A spraying drone's hub has a flat top plate with a 132 mm round opening, through which a circuit board is lifted out for service. We need a removable piece that spans this opening and carries the flight controller, a box of 46 x 68 mm and 87 g on two foam pads that cover 46 x 66 mm, through 10 g jolts. From the opening's centre, the plate has M3 threads at x ±20, y ±71 mm. Two rubber cable bushes, 20 mm across, stand up at x 0, y ±80 mm, and four M4 screw heads, 7.6 mm across, at x ±23, y ±83.7 mm. A power lead rises through the opening beside it, so stay within 40 mm of the centre line in x and 95 mm in y. We build 300 a year.

The piece has to come off quickly and hold a light box steady, so a flat strip is enough. I cut it by laser from 2 mm 6061 sheet, which needs no tool. At 10 g the controller pushes with 8.5 N; over the 142 mm between screw rows the strip sags about 0.2 mm, where 1 mm sheet would sag eight times as much.

It is 56 mm wide, 5 mm more than the pads on each side, and 156 mm long, so each end laps onto the plate round its screws and stops 2 mm short of the M4 heads. The cable bushes stand just at the ends. A 26 mm round notch clears each by 3 mm and still leaves about 7 mm of metal to the nearest screw hole. The holes are 3.4 mm for M3. Outside corners and the notches' mouths have 3 mm radii, so that leads do not chafe.

The part in OpenSCAD (millimetres):

```openscad
// Deck bridge. Spans the opening of the top plate and carries the flight controller.

$fn = 96;

CLEAR_M3 = 3.4;   // clearance hole, ISO 273
PLATE_T = 2;
DECK_BRIDGE = [56, 156];
BRIDGE_NOTCH = 26;
BRIDGE_SCREWS = [for (x = [-20, 20], y = [-71, 71]) [x, y]];
CABLE_PORTS = [[0, 80], [0, -80]];
CORNER_R = 3;
eps = 0.01;

module discs(d, spots = [[0, 0]]) {
    for (p = spots)
        translate(p) circle(d = d);
}

module flat() {
    // rounds the plate corners and the mouths of the notches
    offset(r = CORNER_R) offset(delta = -CORNER_R)
        difference() {
            square(DECK_BRIDGE, center = true);
            discs(BRIDGE_NOTCH, CABLE_PORTS);
        }
}

module bridge() {
    difference() {
        linear_extrude(PLATE_T) flat();
        translate([0, 0, -eps])
            linear_extrude(PLATE_T + 2 * eps) discs(CLEAR_M3, BRIDGE_SCREWS);
    }
}

bridge();
```
